The clear side window of a table robot shows loose wiring under the deck. A coloured cover for the left side must hide it. Heights are from the table, plan sizes from the body's centre, y rearward; left is as seen from the front.
- It lies on the outer face of the window, which is 1.5 mm thick: flat at 168.5 mm to the left. At the front this turns 45 degrees inward round a 21.5 mm radius at y = -121; at the rear it turns 45 degrees round a 101.5 mm radius at y = 80.
- Hide heights from 270 to 315 mm. The deck's underside is at 317 mm and overhangs by 3 mm from the window's inner face.
- Front end: flush with the window's edge, 17 mm along the cut corner from the body's front face.
- Rear end: a seam in the middle of the rear facet, with another cover beyond it.
- Fixing points behind the window: M3 at 309 mm height, one 17 mm from the front end, one 10 mm from the seam.
- It weighs little, survives knocks and comes off with two screws. One a year.

This is a long strip with one tight bend and one wide one, needed once. A moulded or vacuum-formed cover would need a tool. PET sheet is laser-cut flat and bent hot over a former, and it takes knocks without splintering.

The sheet is 1.5 mm thick. On top of the window it ends 3 mm out from the window's inner face, flush with the deck's edge.

It runs from 267 to 316.5 mm: 3 mm lower than the wiring to be hidden, and 0.5 mm short of the deck, so it can be fitted with the deck in place. At the seam it stops 0.25 mm short of the middle, which leaves the other cover its half of the gap.

Two 3.4 mm holes take the M3 screws, which clamp band and window together. Between them the bends hold it against the window.

The model, in CadQuery:

```python
"""Left top band."""

import math
import cadquery as cq

CLEAR = {3: 3.4}
FRONT, SIDE = -165, 167
REAR, REAR_CUT, REAR_R = 163, 84, 100  # depth and rear corners
CORNER_Y, CORNER_CUT, CORNER_R = -120, 43, 20
SCREW_RUN = 31  # front screws, along the cut corner from run = 0, which lies 2.8 along it from the body's front face
# x runs along each facet, y is up and z points out of the body
FRONT_FACET = cq.Plane((SIDE - CORNER_CUT, CORNER_Y - CORNER_CUT, 0), xDir=(1, 1, 0), normal=(1, -1, 0))
REAR_FACET = cq.Plane((SIDE - REAR_CUT / 2, REAR - REAR_CUT / 2, 0), xDir=(-1, 1, 0), normal=(1, 1, 0))
WINDOW_T, BAND_T, SEAM_GAP = 1.5, 1.5, 0.5
TOP_BAND_Z, BAND_H = 267, 49.5
TOP_BAND_RUN = 14
TOP_SCREW_Z = 309
SEAM_SCREW = 10  # either side of the rear seam


def plan(facet, points):
    """Where points (run, out) of a facet lie, seen from above."""
    return [facet.toWorldCoords((run, 0, out)).toTuple()[:2] for run, out in points]


def body(outside, front):
    """The body's right half at the band's height, so far outside the inner face of the shells."""
    k = outside * math.tan(math.radians(22.5))
    nose = (SIDE + outside - (CORNER_Y - k - front), front)
    half = [nose, (SIDE + outside, CORNER_Y - k), (SIDE + outside, REAR - REAR_CUT + k), (SIDE - REAR_CUT + k, REAR + outside)]
    corner, rear_1, rear_2 = [cq.selectors.NearestToPointSelector((x, y, TOP_BAND_Z + BAND_H / 2)) for x, y in half[1:]]
    return (
        cq.Workplane("XY", origin=(0, 0, TOP_BAND_Z))
        .polyline([(0, front), *half, (0, REAR + outside)])
        .close()
        .extrude(BAND_H)
        .edges(corner)
        .fillet(CORNER_R + outside)
        .edges(rear_1 + rear_2)
        .fillet(REAR_R + outside)
    )


def make_right_top_band():
    """From the front opening round the right side to the rear seam."""
    outer = WINDOW_T + BAND_T
    start = plan(FRONT_FACET, [(TOP_BAND_RUN, -10), (TOP_BAND_RUN, 10)])
    seam = plan(REAR_FACET, [(-SEAM_GAP / 2, 40), (-SEAM_GAP / 2, -10)])
    extent = (
        cq.Workplane("XY", origin=(0, 0, TOP_BAND_Z))
        .polyline([*start, (SIDE + 30, CORNER_Y), (SIDE + 30, seam[0][1]), *seam])
        .close()
        .extrude(BAND_H)
    )
    band = body(outer, FRONT - 10).cut(body(WINDOW_T, FRONT - 10)).intersect(extent)
    for facet, run in ((FRONT_FACET, SCREW_RUN), (REAR_FACET, -SEAM_SCREW)):
        band = band.cut(cq.Workplane(facet).pushPoints([(run, TOP_SCREW_Z)]).circle(CLEAR[3] / 2).extrude(outer + 1))
    return band


def make_left_top_band():
    return make_right_top_band().mirror("YZ")


result = make_left_top_band()
```
